Eight light beams, 9 mm apart, pass down through a sliding microplate. This part holds their optics above and below it. Datum: middle of the row; heights count from 12 mm below the cross rail's axis.

- Plate and carrier pass at heights 27 to 46.9, held from the right; a lug reaches 65.4 mm left.
- Per beam: 6.9 mm ferrule ending at 69.5; 6.8 mm lenses seated at 60.5 and 22.85; 2 mm stop above the plate.
- Shared: splitter 6 x 6 x 69 mm at height 55; window 74 x 16 x 1 mm over the lower lenses.
- Detector boards below the lower lenses and before the splitter, screws 40 mm either side.
- Cross carriage: 20 mm high, 54 mm left, face 5.5 mm behind the row, M3 threads 10 x 15 mm apart.
- A 14 mm eccentric, 54 mm left at height 66, enters from behind to 1.5 mm from the row and shifts the head ±2.25 mm.
- Index sensor: 5 mm across, 74 mm left at height 56, face 10.8 mm behind the row. It finds the left end of the shift by a 3 x 8 mm dowel on the head.
- Room: 82.9 mm left, 48.6 mm right; heights -7 to 86.
- 45 °C; 1,000 a year.

Upper and lower optics have to stay in line while the whole head shifts, so one piece carries both. I mill it from 16 mm thick aluminium 6061-T6 and anodise it black against stray light.

The carrier is held from the right, so the fork opens there and a 9 mm spine on the left joins its arms. The throat spans heights 23.8 to 49. With the window on its floor, that leaves about 2.1 mm below the carrier and above a lidded plate. The spine clears the lug by 1.9 mm at full shift.

Each beam has one line of stepped bores. In 6.9 mm bores, the lenses lie on shoulders of 5 mm above and 6.3 mm below, so drilling depth sets the focus. A 2 mm bore under the splitter is the stop. The ferrules are held by M3 set screws from behind.

The splitter's pocket leaves 0.25 mm above and below the prism and 0.1 mm behind it, for a soft bond that takes up the aluminium's expansion. A rebate rests on the carriage's upper edge, and a 14.05 mm upright slot takes the eccentric. The index sensor's dowel is pressed into a 2.97 mm hole, 71.75 mm left, and stands 2 mm out behind. With the head fully left it faces the sensor, 0.8 mm away.

CAD program (CadQuery, mm):

```python
"""Read fork."""

import cadquery as cq


def span(size, middle=0):
    return middle - size / 2, middle + size / 2


M3 = 3.4
M3_DEEP = 8
PRESS = 0.03  # interference of dowels
DOWEL_D = 3
PITCH = 9
CHANNELS = [(k - 3.5) * PITCH for k in range(8)]
FORK_X, FORK_T, FORK_H, SPINE, THROAT, FOOT_X, LOWER_FACE = (-78.5, 44.5), 16, 75.5, 9, (23.8, 49), -45.5, 12
BORE_D = 6.9
FERRULE_NOSE = 6
LOWER_SEAT, UPPER_SEAT = 22.85, 60.5  # the beam is under 2 across in the well and 5 at the lower lens, which gathers all of it
SPLIT_Z, SPLIT, SPLIT_L, BOARD_SCREW, FERRULE_SCREW = 55, 6, 69, 40, FORK_H - FERRULE_NOSE / 2
BOND = 0.1
THROAT_R, SPLIT_SEAT, SPLIT_R, REBATE = 4.5, (span(SPLIT_L + 5), span(SPLIT + 0.5, SPLIT_Z)), 2.5, 2.5
LOWER_BORES, UPPER_BORES = [(BORE_D, LOWER_SEAT), (6.3, THROAT[0])], [(BORE_D, FORK_H - UPPER_SEAT), (5, FORK_H - SPLIT_Z), (2, FORK_H - THROAT[1])]
CROSS_X = -54
RAIL_Z = 12
CAM_Z = 66
CAM_D = 14
THROW = 2.25
CAM_SLOT = (span(CAM_D + 0.05, CROSS_X), (CAM_Z - THROW - CAM_D / 2 - 1, FORK_H + 20))
CROSS_W = 20
FORK_RELIEF, CROSS_SEAT = ((FOOT_X, 60), (-9, LOWER_FACE)), ((-90, -36.5), (-9, RAIL_Z + CROSS_W / 2))
CROSS_FLAG = (-74 + THROW, 56)
CARRIAGE_SCREWS = [(x, z) for x in (-5, 5) for z in (-7.5, 7.5)]


def upright(y):
    """The plane across the product at y; it looks to the front."""
    return cq.Workplane("XZ", origin=(0, y, 0))


def level(z):
    """The horizontal plane at z; it looks up."""
    return cq.Workplane("XY", origin=(0, 0, z))


def bore(plane, places, d, depth):
    """Round pegs that start at places on a plane, to either side of it."""
    return plane.pushPoints(places).circle(d / 2).extrude(depth)


def pad(plane, u, v, radius, depth):
    """A rounded rectangle between limits on an upright plane, extruded to either side of the plane."""
    return (
        plane.center(sum(u) / 2, sum(v) / 2)
        .rect(u[1] - u[0], v[1] - v[0])
        .extrude(depth)
        .edges("|Y")
        .fillet(radius)
    )


front, back = span(FORK_T)
fork = (
    cq.Workplane("XY", origin=(FORK_X[0], front, 0))
    .box(FORK_X[1] - FORK_X[0], FORK_T, FORK_H, centered=False)
    .cut(pad(upright(back), (FORK_X[0] + SPINE, FORK_X[1] + 20), THROAT, THROAT_R, FORK_T))
    .cut(pad(upright(back), *FORK_RELIEF, SPLIT_R, FORK_T))
    .cut(pad(upright(back), *CROSS_SEAT, SPLIT_R, REBATE))  # its upper edge lies on the carriage
    .cut(pad(upright(front), *SPLIT_SEAT, SPLIT_R, front - SPLIT / 2 - BOND))
    .cut(pad(upright(back), *CAM_SLOT, THROAT_R, back))
)
for d, depth in LOWER_BORES:
    fork = fork.cut(bore(level(0), [(x, 0) for x in CHANNELS], d, depth))
for d, depth in UPPER_BORES:
    fork = fork.cut(bore(level(FORK_H), [(x, 0) for x in CHANNELS], d, -depth))
fork = (
    fork.cut(bore(upright(back), [(x, FERRULE_SCREW) for x in CHANNELS], 3, back))
    .cut(bore(level(LOWER_FACE), [(s * BOARD_SCREW, 0) for s in (-1, 1)], 3, M3_DEEP))
    .cut(bore(upright(front), [(s * BOARD_SCREW, SPLIT_Z) for s in (-1, 1)], 3, -M3_DEEP))
    .cut(bore(upright(front), [(CROSS_X + x, RAIL_Z + z) for x, z in CARRIAGE_SCREWS], M3, -FORK_T))
    .cut(bore(upright(front), [CROSS_FLAG], DOWEL_D - PRESS, -FORK_T))
)

result = fork
```
